Design the plate under a floating screwdriver's spindle housing. Measure from the bit's axis at the plate's top face, y rearward.

- **Housing, on top:** pilot 21.95 diameter, 5.9 long; M4 threads at x ±16.5, y ±15.
- **Lower spindle bearing:** 16 outside, its underside 6 below the top face. The plate must keep it in. An 11 mm spindle passes through.
- **Yoke, on top:** two legs, y 24 to 32; M4 threads at x ±18 and 3 mm dowels at x ±25.5, all at y 28.
- **Nozzle arm:** 24 wide, passes vertically from y 24 rearward.
- **Spring:** presses down with up to 35 N at x -19, y 37, round a fixed 5 mm rod.
- **Adjustable stop bolt:** supports the plate from below at x 19, y 37.
- **Slide face:** at y 42; do not touch it.

The bit pushes up with 43 N and twists with 0.95 N m. Bit and nozzle must line up. Volume is 300 a year.

This plate sets where the bit stands relative to its guide, so the locating features come first. It is milled from 6061, 8 mm thick.

A 22 mm bore, 6 mm deep, takes the housing's pilot. Below it a 14 mm hole leaves a 2 mm ledge under the bearing's outer ring, so no separate retainer is needed, and the 11 mm spindle turns freely.

Toward the yoke, one dowel has a round hole and the other a slot 0.5 mm longer than wide. The pair fixes position and direction without needing perfect spacing.

A 26 mm notch, open at the rear, lets the nozzle arm pass with 1 mm at each side. The two ears beside it are 16 mm wide and end at y = 41.5. Where they start, 43 N at 22 mm gives about 3 MPa. One ear takes the spring, with a 5.3 mm hole for its rod, and the other rests on the stop bolt. All screw heads are sunk 4.2 mm from below.

The model, in build123d:

```python
"""Driver plate. z = 0 on top; it takes the housing's pilot, and keeps the lower bearing in."""

from build123d import *

CLEAR = {3: 3.4, 4: 4.5, 5: 5.5, 6: 6.6, 8: 9.0}
SINK = {3: 6.0, 4: 7.5, 5: 9.0}  # counterbores for cap screws
LEAD_IN = 0.5
SLOT_PLAY = 0.5  # the second dowel's slot is so much longer than wide


def grid(xs, ys):
    return [(x, y) for x in xs for y in ys]


def pair(v, middle=0):
    return (middle - v, middle + v)


MGN9 = dict(w=9, h=6.5, pitch=20, under=3, block=(40, 20, 10), gap=2, holes=grid(pair(8), pair(7.5)), thread=3)  # the long block, H
SLIDE_HALF = 29
SLIDE_Y = 388
FLOAT_Y = SLIDE_Y - MGN9["block"][2]
ARM_T = 8
SPRING_X = 19
SPRING_Y = 383
ROD_D = 5
BIT_Y = 346
DRIVER_T = 8
DRIVER_BOLTS = grid(pair(16.5), pair(15))
YOKE_X = pair(18)
YOKE_DOWELS = pair(25.5)
DRIVER_PILOT = 22
DRIVER_PILOT_L = 6
DRIVER_NECK = 14
HOLDER_HALF = 12
UP = (0, 0, 1)
DOWN = (0, 0, -1)
CUT = Mode.SUBTRACT


def outline(*corners):
    """A polygon; a corner's third number is its radius."""
    turning = sum(a[0] * b[1] - a[1] * b[0] for a, b in zip(corners, corners[1:] + corners[:1]))
    with BuildSketch() as sketch:
        Polygon(*[c[:2] for c in (corners if turning > 0 else corners[::-1])], align=None)
        for x, y, *radius in corners:
            if radius and radius[0]:
                fillet(sketch.vertices().sort_by_distance((x, y, 0))[0], radius[0])
    return sketch.sketch


def mirrored(*half):
    """An outline from its right half."""
    return outline(*half, *[(-x, *rest) for x, *rest in half[::-1]])


def windows(centres, w, h, radius=0):
    """Rectangles, or slots if the radius is half the smaller side."""
    with BuildSketch() as sketch:
        with Locations(*centres):
            if 2 * radius >= min(w, h):
                SlotOverall(max(w, h), min(w, h), rotation=0 if w > h else 90)
            elif radius:
                RectangleRounded(w, h, radius)
            else:
                Rectangle(w, h)
    return sketch.sketch


def along_z(sketch, z0, z1, mode=Mode.ADD, plane=Plane.XY):
    extrude(plane.offset(z0) * sketch, z1 - z0, dir=plane.z_dir, mode=mode)


def at_z(points, z):
    return [(x, y, z) for x, y in points]


def facing(points, way):
    return Locations(*[Plane(p, z_dir=way).location for p in points])


def boss(points, way, d, length, mode=Mode.ADD):
    with facing(points, way):
        Cylinder(d / 2, length, align=(Align.CENTER, Align.CENTER, Align.MIN), mode=mode)


def drill(points, way, d, depth):
    boss(points, way, d, depth, CUT)


def countersink(points, way, d, outer):
    with facing(points, way):
        Cone(outer / 2, d / 2, (outer - d) / 2, align=(Align.CENTER, Align.CENTER, Align.MIN), mode=CUT)


def bore(points, way, d, depth):
    """A fitted hole with its lead-in."""
    drill(points, way, d, depth)
    countersink(points, way, d, d + 2 * LEAD_IN)


def hole_and_slot(points, z, way, d, depth):
    """For two dowels side by side: the left one places the piece, and the right one only sets its direction."""
    bore(at_z(points[:1], z), way, d, depth)
    along_z(windows(points[1:], d + SLOT_PLAY, d, d / 2), *sorted((z, z + way[2] * depth)), CUT)


def counterbore(points, way, size, depth, sink):
    drill(points, way, CLEAR[size], depth)
    drill(points, way, SINK[size], sink)


ORIGIN = [(0, 0, 0)]
ARM_Y = FLOAT_Y - BIT_Y
SPRING_OFF = SPRING_Y - BIT_Y

gap, back, ear, yoke = HOLDER_HALF + 1, SLIDE_Y - BIT_Y - 0.5, ARM_Y - ARM_T - 4, ARM_Y - ARM_T / 2
with BuildPart() as part:
    along_z(mirrored((24, -24, 2), (24, ear, 3.5), (SLIDE_HALF, ear, 1), (SLIDE_HALF, back, 2), (gap, back), (gap, ARM_Y - ARM_T - 2, 3.5)), -DRIVER_T, 0)
    bore(ORIGIN, DOWN, DRIVER_PILOT, DRIVER_PILOT_L)
    drill(ORIGIN, DOWN, DRIVER_NECK, DRIVER_T)
    counterbore(at_z(DRIVER_BOLTS + grid(YOKE_X, (yoke,)), -DRIVER_T), UP, 4, DRIVER_T, 4.2)
    hole_and_slot(grid(YOKE_DOWELS, (yoke,)), -DRIVER_T, UP, 3, DRIVER_T)
    drill([(-SPRING_X, SPRING_OFF, 0)], DOWN, ROD_D + 0.3, DRIVER_T)

result = part.part
```
